- Fixes a propeller to its motor shaft and stays in the propeller when it is taken off by hand.
- This one serves rotors that turn anticlockwise seen from above. It must be told at a glance from the opposite-handed kind.
- Propeller hub: glass-filled nylon, 15.6 mm across, 11.5 mm high. A hole goes 8.3 mm down from its top, narrowing by its draft from 9.04 to 8.9 mm, and 6.6 mm on through.
- The hub's foot rests on the motor. The shaft's M6 × 1 right-hand thread ends 12.5 mm above that foot.
- Lift 9 N; motor torque up to 0.28 N m; 9,000 rpm.
- It must clamp the hub before the shaft bottoms.
- Outdoors, in dust and grass.
- Yearly need: 12,000.

Drag holds the propeller back against an anticlockwise shaft, so a right-hand nut fixed in the hub tightens as it runs. The cap is that nut. It is turned from aluminium bar, light at the rotor and round about one axis, and black anodising marks its hand.

A knurled spigot, 9 mm across and 8 mm long, is pressed into the hub. Smooth, it would be 0.04 mm loose at the hub's top. So a straight knurl of 0.5 mm pitch, 56 teeth, is rolled up to 9.25 mm, and its crests bite 0.11 to 0.17 mm into the nylon. It stops 1 mm short of the head, to leave room for the rolling wheel's edge. The knurl carries torque: 0.28 N m at 4.5 mm radius is 62 N. Lift doesn't load the press fit, because the hub bears up against the 13.6 mm head.

With the spigot's end 3.5 mm above the hub's foot, the shaft enters by 9 mm. The thread is 10.5 mm deep, so 1.5 mm remains when the hub is clamped. The 5 mm drill goes to 13 mm to give the tap room. A dome closes the top, 9 mm above the hub, with 2.5 mm of metal over the drill's point.

CAD program (FreeCAD, mm):

```python
"""Black cap. A dome nut, M6, whose knurled spigot is pressed into the hub. z = 0 is the hub's top, 11.5 above its foot."""

import math
import FreeCAD as App
import Part
from FreeCAD import Vector

CAP_D = 13.6
CAP_H = 9
CAP_SPIGOT = (9, 8)
KNURL_D, KNURL_TEETH, KNURL_GAP = 9.25, 56, 1  # over its crests; straight, 0.5 pitch; the plain length under the head

CAP_THREAD, CAP_DRILL = 10.5, 13  # depths


def cap_profile():
    """Up to the dome's foot."""
    r, (spigot, length) = CAP_D / 2, CAP_SPIGOT
    return [(spigot / 2 - 0.4, -length), (KNURL_D / 2, 0.5 - length), (KNURL_D / 2, -KNURL_GAP), (spigot / 2, 0.2 - KNURL_GAP), (spigot / 2, 0), (r, 0), (r, CAP_H - r)]


r, length = CAP_D / 2, CAP_SPIGOT[1]

# the blind hole, from the drill's point down to the mouth of the thread
bore = [
    (0, CAP_DRILL + 0.3 * 5 - length),
    (5 / 2, CAP_DRILL - length),
    (5 / 2, CAP_THREAD - length),
    (6 / 2, CAP_THREAD - length),
    (6 / 2, -length),
]
outline = Part.makePolygon([Vector(x, 0, z) for x, z in [(0, CAP_H)] + bore + cap_profile()])
middle = r * math.sqrt(0.5)
dome = Part.Arc(Vector(r, 0, CAP_H - r), Vector(middle, 0, CAP_H - r + middle), Vector(0, 0, CAP_H))
profile = Part.Face(Part.Wire(outline.Edges + [dome.toShape()]))
cap = Part.makeSolid(profile.revolve(Vector(0, 0, 0), Vector(0, 0, 1), 360))
cap.rotate(Vector(0, 0, 0), Vector(0, 0, 1), 2)  # the seam falls in a groove, so that no crest is split

# the knurl's grooves, of 90 degrees
groove = Part.makeBox(0.35, 0.35, length - KNURL_GAP + 0.1, Vector(-0.35 / 2, -0.35 / 2, 0))
groove.rotate(Vector(0, 0, 0), Vector(0, 0, 1), 45)
groove.translate(Vector(KNURL_D / 2, 0, -length))
grooves = [
    groove.rotated(Vector(0, 0, 0), Vector(0, 0, 1), (i + 0.5) * 360 / KNURL_TEETH)
    for i in range(KNURL_TEETH)
]

result = cap.cut(grooves)
Part.show(result)
```
